This cover closes the rod end of a 35 bar oil cylinder, proof 53 bar, that drives a rack in a gear housing. It takes a tube of 50 mm bore and 60 mm outside, four M10 tie rods on a 53 mm square, and a 20 mm rod with its 24 x 12 bush, U-ring (26 outside) and wiper (28 outside). The piston can stop against it 10 mm inside the tube; a 24 mm spear on the piston reaches 16 mm further and must be braked through a floating ring, 31 x 5, with an adjustable M8 x 1 needle. On the other side a 12 mm flange plate and 3 mm shims separate it from the rack's 45 mm bore, which it must seal while the rod finds its own line. It needs a 3/8 taper pipe port and an air bleed; 400 a year.

Ports, ducts and seats meet from four directions, so I machine it from solid 6061-T6 and anodise it. The body is 70 mm square, just outside the tie rods, and 24 mm thick to hold the 16.66 mm port.

A 10 mm spigot with an O-ring enters the tube, and its end can stop the piston. A shallow recess there lets oil onto the resting piston's face. Behind it a 25 mm bore clears the spear, and a 32 mm groove lets the cushion ring float.

On the rack side a 23 mm nose passes the plate and shims and goes 8 mm into the housing bore, with its own O-ring. At 44.7 mm it has 0.3 mm of float, so the rod can line up with the rack.

Port and needle share one side, with 7 mm between their threads. Small ducts join the chamber to the needle and to the M6 bleed hole.

CAD program (OpenSCAD, mm):

```openscad
// Rod cover.

$fn = 96;

RACK_D = 45;
RUN = 0.06;
GLAND = 2;
SEAL_W = 3.15;
LIP_SECTION = 4;
LIP_L = 5;
LIP_GROOVE_W = 6;
WIPER_LIP = 2;
WIPER_GAP = 1.5;
COVER = 70;
COVER_R = 8;
ROD_COVER_T = 24;
NECK = 5;
TUBE_D = 60;
TIE_D = 10;
TIE_SQUARE = 53;
CYLINDER_BORE = 50;
COVER_SPIGOT = 10;
NOSE_L = 23;
NOSE_FLOAT = 0.3;  // the nose floats until the rod lines up with its rack
SPIGOT_END = NECK + COVER_SPIGOT;
NOSE_Z = -ROD_COVER_T - NOSE_L;
SEAL_ROOT = CYLINDER_BORE - 2 * GLAND;
SPEAR_D = 24;
CUSHION_D = 25;
CUSHION_FLOOR = 16;
CUSHION_MOUTH_D = 28;
RECESS_D = 44;
CUSHION_GROOVE_D = 32;  // its ring floats: it shuts to brake, and lets oil round it to start
CUSHION_GROOVE_Z = 6;
ROD_D = 20;
ROD_BUSH_D = 24;
ROD_BUSH_Z = -29;
ROD_SEAL_Z = -37;
ROD_SECTION = 3;
ROD_PORT_Y = 8;
NEEDLE_Y = -11.5;
PORT_Z = 11;
BLEED_X = 11;
BLEED_Z = 6;
PORT_D = 16.66;  // 3/8 taper pipe thread, which tightens on its flanks; drawn parallel
PORT_DEPTH = 15;
PASSAGE_D = 7;
BLEED_DEPTH = 13;
BLEED_D = 6;
BLEED_SINK_D = 8;
DUCT_D = 2.5;
NEEDLE_THREAD = 8;
NEEDLE_THREAD_DEPTH = 13;
NEEDLE_D = 6;
NEEDLE_SEAT = 22;
CROSS_DEPTH = 35;
DUCTS = [[BLEED_X, 15], [14.5, NEEDLE_Y]];  // from the chamber to the bleed screw and to the needle
DUCT_ENDS = [BLEED_Z + 1.5, PORT_Z];
TUBE_SEAL_Z = NECK + COVER_SPIGOT / 2;
CHAMFER = 0.5;
eps = 0.01;

// A solid turned from [diameter, z] points, listed upwards.
module turned(outline) {
    last = len(outline) - 1;
    rotate_extrude()
        polygon(concat(
            [[0, outline[0][1]]],
            [for (p = outline) [p[0] / 2, p[1]]],
            [[0, outline[last][1]]]
        ));
}

module ring(d, other_d, start, width) {
    rotate_extrude()
        translate([min(d, other_d) / 2, start])
            square([abs(d - other_d) / 2, width]);
}

// A hole down from z = 0.
module hole(d, depth) {
    translate([0, 0, -depth])
        cylinder(d = d, h = depth + eps);
}

// The square body runs from z = 0 away from the tube.
module body() {
    translate([0, 0, -ROD_COVER_T])
        linear_extrude(ROD_COVER_T)
            offset(r = COVER_R)
                square(COVER - 2 * COVER_R, center = true);
}

module outside() {
    nose_d = RACK_D - NOSE_FLOAT;
    spigot_d = CYLINDER_BORE - RUN;
    turned([
        [nose_d - 2 * CHAMFER, NOSE_Z],
        [nose_d, NOSE_Z + CHAMFER],
        [nose_d, -ROD_COVER_T],
        [TUBE_D, -ROD_COVER_T],
        [TUBE_D, NECK],
        [spigot_d, NECK],
        [spigot_d, SPIGOT_END - CHAMFER],
        [spigot_d - 2 * CHAMFER, SPIGOT_END]
    ]);
}

module bore() {
    turned([
        [ROD_D + 2 * WIPER_GAP, NOSE_Z - eps],
        [ROD_D + 2 * WIPER_GAP, NOSE_Z + WIPER_LIP],
        [ROD_D + 0.3, NOSE_Z + WIPER_LIP],
        [ROD_D + 0.3, ROD_BUSH_Z],
        [ROD_BUSH_D, ROD_BUSH_Z],
        [ROD_BUSH_D, -CUSHION_FLOOR],
        [CUSHION_D, -CUSHION_FLOOR],
        [CUSHION_D, CUSHION_GROOVE_Z],
        [CUSHION_MOUTH_D, CUSHION_GROOVE_Z],
        [CUSHION_MOUTH_D, SPIGOT_END - 1],
        [RECESS_D, SPIGOT_END - 1],  // the recess lets the oil onto the resting piston's face
        [RECESS_D, SPIGOT_END + eps]
    ]);
}

module grooves() {
    // For the tube's O-ring and the cushion ring.
    ring(TUBE_D, SEAL_ROOT, TUBE_SEAL_Z - SEAL_W / 2, SEAL_W);
    ring(SPEAR_D, CUSHION_GROOVE_D, CUSHION_GROOVE_Z, LIP_GROOVE_W);

    // For the wiper and the U-ring.
    ring(ROD_D, ROD_D + 2 * LIP_SECTION, NOSE_Z + WIPER_LIP, LIP_L);
    ring(ROD_D, ROD_D + 2 * ROD_SECTION, ROD_SEAL_Z, LIP_GROOVE_W);

    // For the nose's O-ring.
    ring(RACK_D, RACK_D - 2 * GLAND, NOSE_Z + 2, SEAL_W);
}

module tie_holes() {
    for (x = [-1, 1], y = [-1, 1])
        translate([x * TIE_SQUARE / 2, y * TIE_SQUARE / 2, -ROD_COVER_T - eps])
            cylinder(d = TIE_D + 0.5, h = ROD_COVER_T + 2 * eps);
}

module port() {
    translate([COVER / 2, ROD_PORT_Y, -PORT_Z])
        rotate([0, 90, 0]) {
            hole(PORT_D, PORT_DEPTH);
            hole(PASSAGE_D, CROSS_DEPTH);
        }
}

module needle() {
    translate([COVER / 2, NEEDLE_Y, -PORT_Z])
        rotate([0, 90, 0]) {
            hole(NEEDLE_THREAD, NEEDLE_THREAD_DEPTH);
            hole(NEEDLE_D, NEEDLE_SEAT);
            hole(DUCT_D, CROSS_DEPTH);
        }
}

module bleed() {
    sink_r = BLEED_SINK_D / 2;
    translate([BLEED_X, COVER / 2, -BLEED_Z])
        rotate([-90, 0, 0]) {
            translate([0, 0, -sink_r])
                cylinder(r1 = 0, r2 = sink_r + eps, h = sink_r + eps);
            hole(BLEED_D, BLEED_DEPTH);
            hole(DUCT_D, COVER / 2 - DUCTS[0][1]);
        }
}

module ducts() {
    for (i = [0 : len(DUCTS) - 1])
        translate([DUCTS[i][0], DUCTS[i][1], SPIGOT_END])
            hole(DUCT_D, SPIGOT_END + DUCT_ENDS[i]);
}

difference() {
    union() {
        body();
        outside();
    }
    bore();
    grooves();
    tie_holes();
    port();
    needle();
    bleed();
    ducts();
}
```
